Left half of a toy tank's gear case: camera lift inside, left track drive outside.

Datum: x from the middle plane; (y, z) from mid-wheelbase and the ground under the tracks.

- The right half meets it at x = 0. Its three 4.3 mm bosses enter 0.8 mm at (17.5, 11), (23.5, 38.9), (48.6, 27).
- Lift gear pins, 1.5 mm, fixed opposite, reach x = 8 at (4.4, 25.9), (13.9, 28.1), (22.9, 28.1), (31.9, 27.4).
- Link pivot, 1.5 mm, to x = 6: (7.6, 39.6); 73 N. Arm pivot, 2 mm, to x = 11: (1.7, 36.8); 64 N. The raised arm stops against the link pivot's 3.8 mm boss.
- Lift motor, 10 × 8 × 12 mm, upright at y = 39.4 from z = 33.5.
- Drive pins, 1.5 mm, fixed here: (31.1, 16.5), (22.1, 16.5), (13.1, 16.5); inner ends x = 6.6, 4.9, 4.9.
- Axle, 2 mm: (39.5, 15.5). Drive motor, 12 mm: (4.1, 16.5), front x = 10.4.
- Cover screws at x = 12: (9.6, 31), (50.3, 14).
- 100,000 yearly.

Both gear trains need accurate pins, so one wall serves both: a 1.2 mm web with the lift on its inner face and the drive on its outer. A 1.1 mm rim closes the lift's chamber. Pins, bosses and bearings all point along x, the way the ABS moulding leaves its mould.

The pins that belong here are pressed into 1.48 mm seats. Those fixed in the other half enter 1.6 mm seats, because two mouldings never agree exactly and tight holes would bind.

The arm's bearing bears over 2.8 mm: 64 / (2 × 2.8) = 11 MPa. The link's seat meets its pin over about 2.3 mm, up to the pin's chamfer: 73 / (1.5 × 2.3) = 21 MPa. ABS stands both.

Two jaws with ledges centre the drive motor. Ribs and a hook cradle the lift motor, and gaps in the rim let it and the arm out. Three screws draw the halves together, from wells in line with the other half's bosses.

The model, in CadQuery:

```python
"""Gear frame left."""

import math
import cadquery as cq

WALL = 1.4
THIN_WALL = 1.2
CASE_WALL = 1.1
DRAFT = 1.0
FINE_DRAFT = 0.6
CASE_CORNER_R = 0.55
SHUT_OFF = 3.5  # lean of the edges along which the two halves of a mould shut on each other
LEAD_IN = 0.3  # at the mouth of each bore and the point of each pin
BOSS_D, PILOT_D, SCREW_HOLE_D, SCREW_WELL_D = 4.4, 1.6, 2.3, 4.6  # for 2 mm tapping screws
WHEELBASE = 79
AXLE_Y, AXLE_Z = WHEELBASE / 2, 15.5
AXLE_BORE = 2.1
FLOOR_Z = 5.6
ARM_PIVOT = (1.7, 36.8)
ARM_BEARING_X = 11
ARM_BORE = 2.12
LINK_PIVOT = (7.6, 39.6)
LINK_X = 2.1
PIN_SEAT = 1.6
PIN_PRESS_BORE = 1.48
PIN_BOSS_D = 3.5
PIN_GRIP = 2.8
MODULE = 0.5
PINION, CLUSTER, OUTPUT, WORM_WHEEL, CLUTCH, SECTOR = 9, 27, 25, 18, 30, 36  # teeth
WORM_D = 6
WORM_LENGTH = 7
GEAR_FACE, GEAR_STEP, CLUSTER_LENGTH = 1.6, 2.2, 4.4
CHAMBER_X = 5.3
FRAME_X = 6.5
CASE_BOTTOM = FLOOR_Z + WALL + 0.1
DRIVE_GEAR_X, DRIVE_MOTOR_X, LIFT_GEAR_X, LIFT_MOTOR_Z = 7.1, 10.4, -5, 33.5
DRIVE_MOTOR, LIFT_MOTOR = (12, 10, 15), (10, 8, 12)  # across, over the flats, long
FRAME_SCREWS = [(17.5, 11), (23.5, 38.9), (48.6, 27)]
COVER_SCREWS = [(9.6, 31), (50.3, 14)]
COVER_EAR_X = 12
JOINT_X = 0.8
DRIVE_PIN_X = (6.6, 4.9, 4.9)
LIFT_PIN_LENGTH = 16  # the lift's gears fill the case from wall to wall, so their pins' seats lie outside
MOTOR_JAW_R, MOTOR_JAW_X = 7.1, 13.6


def step(start, length, angle):
    """The point that lies `length` from `start` in the direction `angle`."""
    return start[0] + length * math.cos(math.radians(angle)), start[1] + length * math.sin(math.radians(angle))


def centres(teeth):
    """Centre distance from a pinion to a wheel."""
    return MODULE * (PINION + teeth) / 2


DRIVE_PINS = [step((AXLE_Y, AXLE_Z), centres(OUTPUT), 173)]
for _ in range(2):
    DRIVE_PINS.append(step(DRIVE_PINS[-1], centres(CLUSTER), 180))
DRIVE_MOTOR_AT = step(DRIVE_PINS[-1], centres(CLUSTER), 180)
LIFT_PINS = [step(ARM_PIVOT, centres(SECTOR), -76)]
for teeth, way in ((CLUTCH, 13), (CLUSTER, 0), (CLUSTER, -4)):
    LIFT_PINS.append(step(LIFT_PINS[-1], centres(teeth), way))
WORM_Y, WORM_Z = LIFT_PINS[-1][0] + (MODULE * WORM_WHEEL + WORM_D) / 2, LIFT_PINS[-1][1]
X = cq.Vector(1, 0, 0)
Z = cq.Vector(0, 0, 1)


def rect(x0, x1, y0, y1):
    return [(x0, y0), (x1, y0), (x1, y1), (x0, y1)]


def around(at, w, h):
    return rect(at[0] - w / 2, at[0] + w / 2, at[1] - h / 2, at[1] + h / 2)


def bodies(*solids):
    return cq.Workplane().newObject(solids)


def solid_of(facets):
    faces = [cq.Face.makeFromWires(cq.Wire.makePolygon(corners, close=True)) for corners in facets]
    return cq.Solid.makeSolid(cq.Shell.makeShell(faces))


def prism(outline, start, end, draft=0, inset=0):
    """A polygon in (y, z) drawn at x = `start` and extruded to `end`. Its sides lean in by `draft`."""
    points = [cq.Vector(*p) for p in outline]
    sides = list(zip(points, points[1:] + points[:1]))
    sense = math.copysign(1, sum(a.cross(b).z for a, b in sides))
    normals = [Z.cross(b - a).normalized() * sense for a, b in sides]

    def ring(x):
        move = inset + abs(x - start) * math.tan(math.radians(draft))
        corners = []
        for k, p in enumerate(points):
            m, n = normals[k - 1], normals[k]
            scale = move / m.cross(n).z
            corners.append(cq.Vector(x, p.x + scale * (n.y - m.y), p.y + scale * (m.x - n.x)))
        return corners

    a, b = ring(start), ring(end)
    return solid_of([a, b, *[(a[k - 1], a[k], b[k], b[k - 1]) for k in range(len(a))]])


def post(at, way, d, length, draft=0):
    """A round boss or hole from `at` along `way`, which narrows by `draft`."""
    if not draft:
        return cq.Solid.makeCylinder(d / 2, length, cq.Vector(*at), way)
    return cq.Solid.makeCone(d / 2, d / 2 - length * math.tan(math.radians(draft)), length, cq.Vector(*at), way)


def pilot(at, way, depth):
    return post(at, way, PILOT_D + 0.05, depth, FINE_DRAFT)


def mouth(at, way, d, lead=LEAD_IN):
    """The lead-in of a hole of diameter d that begins at `at` and runs along `way`."""
    return post(at, way, d + 2 * lead, lead + 0.1, 45)


OUTPUT_X = DRIVE_GEAR_X + 3 * GEAR_STEP
FRAME_TOP = 42.2
FRAME_OUTLINE = [(-2.4, CASE_BOTTOM), (53, CASE_BOTTOM), (53, 30), (WORM_Y + 6.3, 35), (WORM_Y + 6.3, FRAME_TOP), (20.5, FRAME_TOP), (19, 40.3), (11, 40.3), (9, 42.2),
                 (6.3, 42.2), (0.3, 39.6), (-1.2, 38), (-1.2, 34), (-5.2, 29), (-5.2, 21), (-2.4, 17)]
ARM_WINDOW, MOTOR_WINDOW = rect(-8, 12, 27, 46), around((WORM_Y, FRAME_TOP + 3), LIFT_MOTOR[0] + 0.2, 9)
DRIVE_STACK = [OUTPUT_X - k * GEAR_STEP for k in (1, 2, 3)]  # each cluster's inner face
LINK_PIN_X, LINK_BOSS_D = 6, 3.8


def across(at, x0, x1, d, draft=0):
    """A boss or hole along x through the point (y, z), which narrows from x0 to x1."""
    return post((x0, *at), X * math.copysign(1, x1 - x0), d, abs(x1 - x0), draft)


def pin_seat(at, face, floor, d):
    """A blind hole along x that holds a pin over its last PIN_GRIP, at the end of a funnel. A shallower one has no funnel and holds over its own depth."""
    way, funnel = math.copysign(1, floor - face), max(abs(floor - face) - PIN_GRIP, 0)
    wide = d + 2 * funnel * math.tan(math.radians(FINE_DRAFT))
    return [across(at, face, floor, d), mouth((face, *at), X * way, wide), *([across(at, face, face + way * funnel, wide, FINE_DRAFT)] if funnel else [])]


def motor_jaws():
    """Two jaws on the frame, with a ledge each, centre the drive motor and lead the cover's pocket over it."""
    r, ledge = DRIVE_MOTOR[0] / 2, DRIVE_MOTOR_X - 0.05
    ring = (
        cq.Workplane("XY", origin=(0, *DRIVE_MOTOR_AT))
        .polyline([(FRAME_X, r - 1.2), (FRAME_X, MOTOR_JAW_R + 0.08), (MOTOR_JAW_X - 0.6, MOTOR_JAW_R), (MOTOR_JAW_X, MOTOR_JAW_R - 0.25), (MOTOR_JAW_X, r + 0.4),
                   (MOTOR_JAW_X - 0.5, r + 0.05), (ledge, r + 0.02), (ledge, r - 1.1)])
        .close()
        .revolve(360, (0, 0, 0), (1, 0, 0))
    )
    wedges = [prism([DRIVE_MOTOR_AT, step(DRIVE_MOTOR_AT, 12, way * 56), step(DRIVE_MOTOR_AT, 12, way * 132)], FRAME_X, MOTOR_JAW_X, FINE_DRAFT) for way in (-1, 1)]
    return [ring.intersect(bodies(wedge)).val() for wedge in wedges]


def frame_windows():
    """The gaps in the frame's rim, for the arm and the lift motor."""
    return [prism(window, CHAMBER_X, 0, -SHUT_OFF) for window in (ARM_WINDOW, MOTOR_WINDOW)]


def rib(outline, x=0):
    return prism(outline, x, CHAMBER_X + 0.5, -FINE_DRAFT, 0.06)


motor_top, spare = LIFT_MOTOR_Z + LIFT_MOTOR[2], 0.15
# The faces that the lift's gears run against: clutch, two clusters, worm wheel
stack = [CHAMBER_X - 0.2, LIFT_GEAR_X + GEAR_STEP + CLUSTER_LENGTH, LIFT_GEAR_X + CLUSTER_LENGTH, GEAR_FACE / 2]
inside = prism(FRAME_OUTLINE, 0, FRAME_X, 0, 0.4)

chamber = bodies(prism(FRAME_OUTLINE, 0, CHAMBER_X, FINE_DRAFT, CASE_WALL)).edges("not <X").fillet(CASE_CORNER_R)
frame = bodies(prism(FRAME_OUTLINE, 0, FRAME_X, FINE_DRAFT)).cut(bodies(chamber.val(), *frame_windows()))

# Cradle of the lift motor: seat, front wall, a rib on its flat and a hook over its end
frame = frame.union(bodies(
    rib(rect(WORM_Y - 3.3, WORM_Y + 7.8, LIFT_MOTOR_Z - 1.2, LIFT_MOTOR_Z)),
    rib(rect(WORM_Y - 6.3, WORM_Y - 5.1, LIFT_MOTOR_Z, FRAME_TOP - 0.3)),
    rib(rect(WORM_Y + 5.1, WORM_Y + 8, LIFT_MOTOR_Z - 0.5, 35.5)).intersect(inside),
    rib(rect(WORM_Y - 0.6, WORM_Y + 0.6, LIFT_MOTOR_Z - 0.5, FRAME_TOP), LIFT_MOTOR[1] / 2 + 0.05),
))
frame = (
    frame.union(bodies(prism(rect(WORM_Y - 1.5, WORM_Y + 1.5, FRAME_TOP - 1, motor_top + 1.3), CHAMBER_X, FRAME_X)))
    .union(bodies(prism(rect(WORM_Y - 1.5, WORM_Y + 1.5, motor_top + 0.1, motor_top + 1.3), 2.6, CHAMBER_X)))
    .cut(bodies(post((0, WORM_Y, LIFT_MOTOR_Z - 1.3), Z, 4.2, 1.4)))
)
# A rib under the worm keeps it on its shaft
frame = frame.union(bodies(rib(around((WORM_Y, WORM_Z - WORM_LENGTH / 2 - 0.9), 5, THIN_WALL))))
for at, high in zip(LIFT_PINS, stack):
    face = high + 0.15
    if face < CHAMBER_X - 0.3:
        frame = frame.union(bodies(across(at, CHAMBER_X, face, PIN_BOSS_D, FINE_DRAFT)))
    else:
        face = CHAMBER_X
    frame = frame.union(bodies(across(at, FRAME_X, LIFT_PIN_LENGTH / 2 + 1.1, PIN_BOSS_D)))
    frame = frame.cut(bodies(*pin_seat(at, face, LIFT_PIN_LENGTH / 2 + spare, PIN_SEAT)))

# Pivots of the arm and the link
frame = frame.union(bodies(
    across(ARM_PIVOT, FRAME_X, ARM_BEARING_X, 4.4, FINE_DRAFT),
    across(LINK_PIVOT, LINK_PIN_X + 1.1, LINK_X + 0.2, LINK_BOSS_D, FINE_DRAFT),
))
frame = frame.cut(bodies(
    across(ARM_PIVOT, 0, ARM_BEARING_X, ARM_BORE),
    across(ARM_PIVOT, CHAMBER_X + LEAD_IN + PIN_GRIP, ARM_BEARING_X, ARM_BORE, -FINE_DRAFT),
    mouth((CHAMBER_X, *ARM_PIVOT), X, ARM_BORE),
    *pin_seat(LINK_PIVOT, LINK_X + 0.2, LINK_PIN_X + spare, PIN_SEAT),
))

# Outer face: pins of the three clusters, inner bearing of the half axle, jaws for the motor, bosses for the cover
for at, floor, low in zip(DRIVE_PINS, DRIVE_PIN_X, DRIVE_STACK):
    frame = frame.union(bodies(across(at, FRAME_X, low - 0.15, PIN_BOSS_D, FINE_DRAFT)))
    if floor < FRAME_X:
        frame = frame.union(bodies(across(at, CHAMBER_X, floor - 1.1, PIN_BOSS_D)))
    frame = frame.cut(bodies(*pin_seat(at, low - 0.15, floor, PIN_PRESS_BORE)))
axle, end = (AXLE_Y, AXLE_Z), DRIVE_STACK[0] - 0.3
frame = frame.union(bodies(across(axle, FRAME_X, end, BOSS_D, DRAFT), across(axle, CHAMBER_X, 0, BOSS_D, FINE_DRAFT), *motor_jaws()))
frame = frame.cut(bodies(
    across(axle, 0, end, AXLE_BORE),
    across(axle, end - PIN_GRIP, 0, AXLE_BORE, -FINE_DRAFT),
    mouth((end, *axle), X * -1, AXLE_BORE),
))
frame = frame.union(bodies(*[across(at, FRAME_X, COVER_EAR_X, BOSS_D, DRAFT) for at in COVER_SCREWS]))
frame = frame.cut(bodies(*[pilot((COVER_EAR_X, *at), X * -1, 5.6) for at in COVER_SCREWS]))

# Three screws join the halves; the right one's bosses enter the left one's
for at in FRAME_SCREWS:
    frame = frame.union(bodies(across(at, 0, CHAMBER_X, SCREW_WELL_D + 1.9, -FINE_DRAFT).intersect(inside)))
    frame = frame.cut(bodies(
        across(at, 0, JOINT_X, BOSS_D + 0.1),
        across(at, 0, 3, SCREW_HOLE_D),
        across(at, JOINT_X + THIN_WALL, FRAME_X + 0.1, SCREW_WELL_D - 0.4, -FINE_DRAFT),
    ))

result = frame
```
